This is the start button of a household robot; we build 100,000 a year. Heights are above the floor, radii from the button's axis.

A panel surrounds it with a bore of radius 22.45. Below z 50.9 the bore widens to 23.25, and below z 50.6 a keyway 3.4 wide runs out to 24.7. A metal disc of radius 21.6 will be glued on top, on a face at about z 52.

Underneath, a coil spring, 7.5 across and 5.8 long when fitted, stands at z 44.3 in a cup. The cup's rim, 11.5 across outside and 8.2 inside, at z 49.1, may act as a stop. A 4.8 hole in the cup's floor leads to a switch, whose plunger tops out at z 37.6, makes after 0.3 and bottoms after 1.0. Round the cup the shell is recessed to z 47.8 for the button's edge.

It must work when pressed off-centre, and a 50 N thumb mustn't crush the switch.

A flange of radius 23.05 under the panel's ledge keeps the button in, and a 3 mm key stops it turning.

The stop height protects the switch. The pad under the crown is at z 50.1, 1 mm above the cup's rim. The stem ends at z 37.9, 0.3 above the plunger. At full travel the plunger has therefore moved 0.7: past its 0.3 switching point and short of its 1.0 limit. A 50 N thumb lands on about 51 mm² of rim, or 1 MPa.

Pressed at its edge, the button tips about the far side of its flange. The pad meets the cup's rim when the centre has dropped 0.8, more than the 0.6 needed to switch. The edge has then dropped 1.6 of the 1.8 it has.

The crown is 1 mm thick, with six ribs underneath for stiffness. The stem is hollow to avoid a sink mark, and the glued disc covers its bore. All of this draws straight out of an ABS injection mould.

CAD program (FreeCAD, mm):

```python
"""Button."""

import math

import FreeCAD as App
import Part
from FreeCAD import Vector

THIN = 1.5
RIB = 1.2
LEAST_DRAFT = 0.6
GAP = 0.3  # the crown's bevel, and the drop from the panel's ledge to the keyway's roof
LEAD = 0.3
BUTTON_R = 22.25
COLLAR_R = 24.2
CROWN, BUTTON_SEAT, BUTTON_FOOT, STEM_D = 51.9, 50.9, 49.6, 4
BUTTON_PLAY = 0.3
BUTTON_STOP_D = 11.5
SPRING_TOP = BUTTON_SEAT - 0.8
BOARD_Z = 31
BOARD_T = 1.6
BOARD_TOP, TACT_H = BOARD_Z + BOARD_T, 5


def turned(*outline):
    """A solid of revolution about z, from its (radius, height) corners."""
    points = [Vector(r, 0, z) for r, z in outline]
    face = Part.Face(Part.makePolygon(points + points[:1]))
    return face.revolve(Vector(0, 0, 0), Vector(0, 0, 1), 360)


def posts(spots, d, root, tip):
    """Round posts with draft, d across at their root."""
    lean = abs(tip - root) * math.tan(math.radians(LEAST_DRAFT))
    post = turned((0, root), (d / 2, root), (d / 2 - lean, tip), (0, tip))
    return [post.translated(Vector(x, y, 0)) for x, y in spots]


def bores(spots, d, mouth, end, lead=LEAD, draft=0):
    """Holes with a lead-in at their mouth, where they are d across."""
    lean = abs(end - mouth) * math.tan(math.radians(draft))
    bore = turned((0, mouth), (d / 2 + lead, mouth), (d / 2, mouth + math.copysign(lead, end - mouth)),
                  (d / 2 - lean, end), (0, end))
    return [bore.translated(Vector(x, y, 0)) for x, y in spots]


button = turned((0, BUTTON_SEAT), (BUTTON_R - RIB, BUTTON_SEAT), (BUTTON_R - RIB, BUTTON_FOOT), (BUTTON_R + 0.8, BUTTON_FOOT), (BUTTON_R + 0.8, BUTTON_SEAT),
                (BUTTON_R, BUTTON_SEAT), (BUTTON_R, CROWN - GAP), (BUTTON_R - GAP, CROWN), (0, CROWN))

# ribbed pad for the spring and the stop, key and hollow stem
pad_t = BUTTON_SEAT - SPRING_TOP
pad = Part.makeCylinder(BUTTON_STOP_D / 2, pad_t, Vector(0, 0, SPRING_TOP))
rib = Part.makeBox(18, 0.9, pad_t, Vector(12.5 - 18 / 2, -0.9 / 2, SPRING_TOP))
ribs = [rib.rotated(Vector(0, 0, 0), Vector(0, 0, 1), 60 * i) for i in range(6)]
pad = pad.multiFuse(ribs).removeSplitter()

tip = BOARD_TOP + TACT_H + BUTTON_PLAY
key = Part.makeBox(COLLAR_R - BUTTON_R, 3, BUTTON_SEAT - GAP - 0.1 - BUTTON_FOOT, Vector(BUTTON_R, -1.5, BUTTON_FOOT))
stem = posts([(0, 0)], STEM_D + 0.1, BUTTON_SEAT, tip)
button = button.multiFuse([pad, key] + stem).removeSplitter()
button = button.cut(bores([(0, 0)], 1.9, CROWN, tip + THIN, 0.1, LEAST_DRAFT)).removeSplitter()

result = button
Part.show(result)
```
